The fixed half of a press-to-shut latch for an aircraft's battery hatch. The moving half rides on the hatch and carries a sprung cross bolt.

Datum: the hatch's front edge on the keeper's flat seat; x across, y toward the hatch, z up.

- Bolt: 4.5 mm across, along x, at y = -5.8, z = 5.5. Its tip is at x = -5.9 when shot and at -3.6 when drawn.
- The latch body comes down from above and fills x = -3.2 to 7.5 from y = -10.3 back, 10 high.
- Two latches hold the hatch, on a roof that slopes to each side. For each millimetre down, one latch also moves 0.1 mm toward +x and the other 0.1 mm toward -x.
- Pressing the hatch down must push the bolt back by itself.
- Seat: a recess 15.6 wide from y = -22.3, in a plastic wall 2.8 thick. Two M2 x 6 screws come from below at x = ±4, y = -15.2.
- Nothing may reach past y = -1, where the hatch moves.
- Up to 50 N of lift on one bolt; rain; gloved hands.
- 1,000 a year.

The bolt needs a wall beside the latch body, so the keeper is an L seen from above: a block across the front for the screws, and a cheek running back along one side. The cheek's face is at x = -4.2. The shot bolt enters it by 1.7 mm, and the drawn bolt clears it by 0.6.

Above the bolt's hole the cheek rises to 13 and leans back at 30° from the vertical. At the top the ramp's edge is at x = -7.1. On the latch that moves toward -x the tip lands on the slope and is pushed back.

The other latch sets the cheek's height. A cheek of 11.5 at the same slope falls short: the bolt meets its top some 8 mm before it is home, with its tip at x = -6.7, over 0.4 past the ramp's edge at -6.2. Only the last of its 0.5 mm chamfer can catch there, so the bolt may stand on the cheek and hold the hatch open. At 13 the tip comes down at x = -6.8, inside the ramp's edge, and lands on the slope.

It is milled from 6061 bar in two set-ups and anodised. The ramp runs out in a cone and the inner corner has a 2.5 mm radius, so round cutters can make both. The 4.7 mm bolt hole is drilled in a jig.

The M2 threads are blind and 4.5 deep. The screws reach 3.2 into them, and no hole shows on top.

CAD program (build123d, mm):

```python
"""Latch keeper."""

import math
from build123d import *

PITCH = {2: 0.4, 2.5: 0.45, 3: 0.5, 4: 0.7, 5: 0.8}
KEEPER_WIDTH, KEEPER_FRONT, KEEPER_REAR, KEEPER_HEIGHT = 15, -22, -1.2, 9.5
KEEPER_TOE, KEEPER_TOE_HEIGHT, KEEPER_NOTCH_Y, CHEEK_X, KEEPER_NOTCH_R = -18.5, 4, -12, -4.2, 2.5
CHEEK_HEIGHT, RAMP_ANGLE, RAMP_FOOT, RAMP_END_Y = 13, 30, 8, -8.5  # the ramp pushes the bolt back as the hatch shuts
KEEPER_SCREWS, KEEPER_THREAD, KEEPER_DRILL = ((-4, -15.2), (4, -15.2)), 4.5, 6
BOLT_Y = -5.8
BOLT_Z = 5.5
BOLT_D = 4.5


def tan(degrees):
    return math.tan(math.radians(degrees))


def half_section(points):
    """A sketch of (diameter, z) points, to be revolved about z."""
    with BuildSketch(Plane.XZ) as sketch:
        with BuildLine():
            Polyline([(d / 2, z) for d, z in points], close=True)
        make_face()
    return sketch.sketch


def turned(points):
    with BuildPart() as part:
        revolve(half_section(points), Axis.Z)
    return part.part


def rods(points, d, z0, z1, draft=0):
    """Upright cylinders from z0 to z1 at the points; with draft they narrow toward z1."""
    rod = turned([(0, z0), (d, z0), (d - 2 * tan(draft) * abs(z1 - z0), z1), (0, z1)])
    return [Pos(x, y) * rod for x, y in points]


def tapped(d, depth, drill_depth):
    """A blind tapped hole from z = 0 downward."""
    core = d - PITCH[d]
    return turned([(0, 1), (d, 1), (d, -depth), (core, -depth), (core, -drill_depth), (0, -drill_depth - core / 2 * tan(31))])


def block(low, high):
    return Solid.make_box(*(b - a for a, b in zip(low, high)), Plane(low))


ACROSS = Rot(0, 90, 0)  # lays a turned piece along +x


def keeper_outline():
    """The keeper's raised block and cheek from above."""
    half = KEEPER_WIDTH / 2
    with BuildSketch() as sketch:
        Polygon((-half, KEEPER_TOE), (half, KEEPER_TOE), (half, KEEPER_NOTCH_Y), (CHEEK_X, KEEPER_NOTCH_Y), (CHEEK_X, KEEPER_REAR), (-half, KEEPER_REAR), align=None)
        fillet(sketch.vertices().sort_by_distance((CHEEK_X, KEEPER_NOTCH_Y, 0))[0], KEEPER_NOTCH_R)
    return sketch.sketch


def keeper_base():
    with BuildSketch() as sketch:
        add(keeper_outline())
        with Locations((0, KEEPER_FRONT)):
            Rectangle(KEEPER_WIDTH, KEEPER_TOE - KEEPER_FRONT, align=(Align.CENTER, Align.MIN))
        fillet(sketch.vertices().group_by(Axis.Y)[0], 1.5)
    return sketch.sketch


RAMP_POINT = (CHEEK_X + 0.5, RAMP_END_Y, RAMP_FOOT - 0.5 / tan(RAMP_ANGLE))  # the point of the cone in which the ramp runs out

with BuildPart() as part:
    extrude(keeper_base(), amount=KEEPER_TOE_HEIGHT)
    extrude(keeper_outline(), amount=KEEPER_HEIGHT)
    add(block((-KEEPER_WIDTH / 2, KEEPER_TOE, 0), (CHEEK_X, KEEPER_REAR, CHEEK_HEIGHT)))
    rise = CHEEK_HEIGHT - RAMP_POINT[2] + 1
    with BuildSketch(Plane.XZ.offset(-RAMP_END_Y)):
        with Locations(RAMP_POINT[::2]):
            Polygon((0, 0), (rise * tan(RAMP_ANGLE), rise), (-rise * tan(RAMP_ANGLE), rise), align=None)
    extrude(amount=-RAMP_END_Y, dir=(0, 1, 0), mode=Mode.SUBTRACT)
    add(Pos(RAMP_POINT) * turned([(0, 0), (2 * rise * tan(RAMP_ANGLE), rise), (0, rise)]), mode=Mode.SUBTRACT)
    add(Pos(CHEEK_X, BOLT_Y, BOLT_Z) * ACROSS * rods([(0, 0)], BOLT_D + 0.2, -5, 1)[0], mode=Mode.SUBTRACT)
    add([Pos(x, y) * Rot(180, 0, 0) * tapped(2, KEEPER_THREAD, KEEPER_DRILL) for x, y in KEEPER_SCREWS], mode=Mode.SUBTRACT)

result = part.part
```
